- Fixes a robot's swinging arm to its drive shaft and passes on up to 127 N m, either way.
- z = 0 is the arm plate's inner face; outward is positive.
- Arm plate: 10 thick, bore 22, six M4 screws on a 30 mm circle from 0 degrees. Two 5 mm pins stand 6 mm out of its inner face on that circle, at 90 and 270 degrees.
- Shaft: 17 mm round up to z = -8.8, then a 13.96 mm square to z = 7, whose flats face 0, 90, 180 and 270 degrees. Its corners are clipped by the 17 mm round, which leaves flats 9.7 wide. A screw with an 18 mm washer pulls from the shaft's end.
- Inboard, a bush flange 25 across ends at z = -10 and must not be squeezed.
- A turning wheel with a 48 mm bore surrounds the hub's inner part.
- Outdoors, with knocks. 20 a year.

The square decides the material. At 127 N m the edges of its flats press with about 127,000 / (4 x 4.85² x 15.8 / 3) = 256 MPa. That is close to the yield of 6061 aluminium, so the hub is tempered 42CrMo4, turned from both ends, with the square broached.

The hub's square runs from -8.8 to 7.5, half a millimetre longer than the shaft's, so the washer clamps the hub against the shaft's shoulder. A flange 40 across and 9 thick fits inside the wheel's bore and is tapped M4. A 21.94 mm spigot centres the arm.

The two pins carry the torque, 127 / 0.030 = 4.2 kN each. Their holes are 5.05 mm, a slip fit, and blind, so the pins can't wander. A raised face 25 across stops 0.35 mm short of the bush.

CAD program (build123d, mm):

```python
"""Arm hub."""

import math
from functools import cache
from build123d import *

LEAD_IN = 0.5
PILOT_PLAY = 0.06  # off the spigot
SPINDLE_END_X = 230
BUSH_FLANGE_D = 25
BUSH_FLANGE_T = 1
SHAFT_D = 17
SQUARE = 14
SQUARE_X = 232.2
ARM_X = 241
ARM_T = 10
ARM_HUB_D, ARM_HUB_FLANGE_D, ARM_HUB_FLANGE_T, ARM_BOLT_R = 22, 40, 9, 15
ARM_PIN_SEAT = 6.3
ARM_PIN_SLIP_D = 5.05
ARM_HUB_END_X = 248.5
ARM_END_PLAY = 0.35
ARM_HUB_X = SPINDLE_END_X + BUSH_FLANGE_T + ARM_END_PLAY
BELOW = (Align.CENTER, Align.CENTER, Align.MAX)


def polar(r, angle):
    return r * math.cos(math.radians(angle)), r * math.sin(math.radians(angle))


def ring(r, count, start=0):
    return [polar(r, start + 360 * k / count) for k in range(count)]


def at_height(z, points):
    return [Pos(x, y, z) for x, y in points]


def half_section(*corners):
    """The half section of a round piece, from corners (r, z); a third number is that corner's chamfer."""
    points = []
    for k, (r, z, *cut) in enumerate(corners):
        here = Vector(r, z)
        ways = [(Vector(*corners[j % len(corners)][:2]) - here).normalized() for j in (k - 1, k + 1)]
        points += [here + way * cut[0] for way in ways] if cut else [here]
    with BuildSketch(Plane.XZ) as section:
        Polygon(*points, align=None)
    return section.sketch


def drill(places, d, depth):
    """Holes that go down their places' z."""
    with Locations(*places):
        Cylinder(d / 2, depth, align=BELOW, mode=Mode.SUBTRACT)


ARM_BOLTS = ring(ARM_BOLT_R, 6)
ARM_PINS = ring(ARM_BOLT_R, 2, 90)


def arm_hub_section():
    back, seat, end = (x - ARM_X for x in (ARM_HUB_X, SQUARE_X, ARM_HUB_END_X))
    core, mouth, pilot = SQUARE / 2 - 1, (SHAFT_D + 0.5) / 2, (ARM_HUB_D - PILOT_PLAY) / 2
    return half_section((core, seat), (mouth, seat), (mouth, back), (BUSH_FLANGE_D / 2, back), (BUSH_FLANGE_D / 2, -ARM_HUB_FLANGE_T),
                        (ARM_HUB_FLANGE_D / 2, -ARM_HUB_FLANGE_T, LEAD_IN), (ARM_HUB_FLANGE_D / 2, 0, LEAD_IN), (pilot, 0), (pilot, end, LEAD_IN),
                        (core, end))


@cache
def make_arm_hub():
    """z = 0 bears on the arm plate; the square takes the flipper shaft, and two pins, shut in between blind holes, pass its torque on."""
    with BuildPart() as hub:
        revolve(arm_hub_section(), Axis.Z)
        Box(SQUARE, SQUARE, 4 * ARM_T, mode=Mode.SUBTRACT)
        drill(at_height(0, ARM_BOLTS), 4, ARM_HUB_FLANGE_T)
        drill(at_height(0, ARM_PINS), ARM_PIN_SLIP_D, ARM_PIN_SEAT)
    return hub.part


result = make_arm_hub()
```
